Where a robot's cables leave its steel column, a conduit fitting must be held over the opening and dust kept out.

- Opening: round, 72 mm, in a flat wall 10 mm thick that can be tapped. Its centre is the datum.
- Fitting: M50 x 1.5, with 17 mm of thread. Its lock nut is 60 across flats and 8 thick, and sits on the inner side.
- An upright rib stands on the wall, its near face 47 mm to one side of the datum. Above and below there is room.
- Load: the weight and tug of a 42.5 mm conduit.
- It has to come off for laying cables.
- Yearly need: 120.

The fitting's thread settles the thickness: 17 mm less the 8 mm nut leaves 9, so I use 8 mm plate. The nut measures 69 over its corners and sits inside the 72 mm opening, so the plate can lie flat on the wall.

Beside the opening the rib allows 47 mm. A width of 84 keeps 5 mm clear of it and laps the opening by 6 mm on each side. That is too little for screws, so they go above and below: four 6.6 mm holes at ±30 and ±92, in a plate 210 high.

The fitting passes a plain 50.5 mm hole and is clamped by its nut, so no large thread has to be cut.

The material is 6061, laser-cut and left bare. Every feature is a through cut, and the plate needs no paint.

The model, in OpenSCAD:

```openscad
// Outlet plate, drawn lying down: y points up the wall, and z = 0 is the face against it, with the opening's centre at the origin.

$fn = 96;

eps = 0.01;

clear_m6 = 6.6;

outlet_plate = [84, 210, 8];
outlet_thread = 50;
outlet_holes = [for (x = [-30, 30], y = [-92, 92]) [x, y]];

module through_hole(d) {
    translate([0, 0, -eps])
        cylinder(d = d, h = outlet_plate[2] + 2 * eps);
}

module make_outlet_plate() {
    difference() {
        translate([-outlet_plate[0] / 2, -outlet_plate[1] / 2, 0])
            cube(outlet_plate);
        through_hole(outlet_thread + 0.5);
        for (at = outlet_holes)
            translate(at)
                through_hole(clear_m6);
    }
}

make_outlet_plate();
```
